Inside a drone's hub, a laminate plate with 500 V busbars hangs face down under an aluminium deck. The busbars' screws run into brass inserts that go right through the plate, so their live ends show on its back, only 12 to 15 mm from the deck. Guard them against touch, stray tools and dropped screws.

The plate is 284 x 380 mm. Put the datum 24 mm from its middle, so that the plate reaches from y = −214 to 166. Four M5 screws hold it to hexagon feet on the deck, at (±55, ±72) mm. The live ends, 10 mm across, lie within x = ±127 and y = −207 to 110.

The bus may rise to 600 V. The room is closed, but can be damp and warm. Inspectors want to see the inserts. We build 24 a year.

Inspectors must see through it and no current may pass, so the guard is clear polycarbonate. PC also survives a dropped spanner, where acrylic would crack.

A flat sheet of 1.5 mm is enough: it insulates far more than 600 V, and takes little of the gap to the deck. It is routed from sheet, with no tool of its own and no fold. A laser would char the edges of PC, and char conducts.

I make it as large as the plate, 284 x 380 mm with 12 mm corners. The live ends come within 7 mm of the plate's edge, so a smaller sheet would leave a short way round to them.

It needs no screws of its own. Four 5.5 mm holes at (±55, ±72) let it lie between plate and feet, where the plate's own screws clamp it flat on its back. The holes sit off the middle of the sheet, as in the plate.

The screws hold only its middle. Its end at y = −214 reaches 142 mm beyond them, and 3 x 2300 x 80 x 12 / 142³ = 2.3 N, with its own weight less than 3 N, would lift it the 12 mm to the deck if it lay loose. A finger or a tool could then slip under it to a live end 7 mm in. So its whole rim is stuck to the plate, with clear double-sided acrylic tape 5 mm wide and 0.1 mm thick, about 1.3 m for each guard. The tape ends 2 mm short of that live end, so it covers none. Sheet and plate are first wiped with isopropanol; acetone would craze the PC.

The screws are also tightened gently. At the usual 6 N·m an M5 pulls with about 6 kN, and a foot 8 mm across flats bears on only 32 mm² of the sheet: 190 MPa, where PC yields at about 65. So these four get only 1 N·m above the drag of their nylon patch, which gives about 1 kN and 32 MPa; the patch keeps them from turning out.

The part in build123d (millimetres):

```python
"""Busbar guard. Covers the inserts' live ends on the back of the plate.

Its whole rim is stuck to the plate with clear acrylic tape, 5 x 0.1. The four screws get 1 N m above the drag of their patch.
"""

import math
from build123d import *

CLEAR = {3: 3.4, 4: 4.5, 5: 5.5, 6: 6.6, 8: 9}
BOX_PLATE = (284, 380, 12)
BOX_Y = -24
BOX_POSTS = (55, 72)
GUARD_T = 1.5


def sin(a):
    return math.sin(math.radians(a))


def tan(a):
    return math.tan(math.radians(a))


def four(x, y):
    return [(x, y), (-x, y), (-x, -y), (x, -y)]


def outline(corners):
    """A face through corners (x, y) or (x, y, radius)."""
    spots, ends = [Vector(*c[:2]) for c in corners], []
    for k, (p, corner) in enumerate(zip(spots, corners)):
        back, on = (spots[k - 1] - p).normalized(), (spots[(k + 1) % len(spots)] - p).normalized()
        r, half = corner[2] if len(corner) > 2 else 0, back.get_angle(on) / 2
        ends.append((p + back * (r / tan(half)), p + (back + on).normalized() * (r / sin(half) - r), p + on * (r / tan(half))) if r else (p, p, p))
    edges = []
    for (a, middle, b), after in zip(ends, ends[1:] + ends[:1]):
        edges += [Edge.make_three_point_arc(a, middle, b)] if (a - b).length > 1e-6 else []
        edges += [Edge.make_line(b, after[0])] if (b - after[0]).length > 1e-6 else []
    face = Face(Wire(edges))
    return face if face.normal_at().Z > 0 else -face


def oblong(x0, x1, y0, y1, r=0):
    return outline([(x0, y0, r), (x1, y0, r), (x1, y1, r), (x0, y1, r)])


def window(x, y, w, h, r=25):
    return oblong(x - w / 2, x + w / 2, y - h / 2, y + h / 2, r)


def plate(face, t, holes=(), windows=()):
    """A flat piece on z = 0, with holes (x, y, diameter) and windows."""
    with BuildPart() as piece:
        with BuildSketch():
            add(face)
            for window in windows:
                add(window, mode=Mode.SUBTRACT)
            for d in sorted({h[2] for h in holes}):
                with Locations(*[h[:2] for h in holes if h[2] == d]):
                    Circle(d / 2, mode=Mode.SUBTRACT)
        extrude(amount=t)
    return piece.part


def sized(spots, d):
    return [(x, y, d) for x, y in spots]


result = plate(window(0, BOX_Y, *BOX_PLATE[:2], 12), GUARD_T, sized(four(*BOX_POSTS), CLEAR[5]))
```
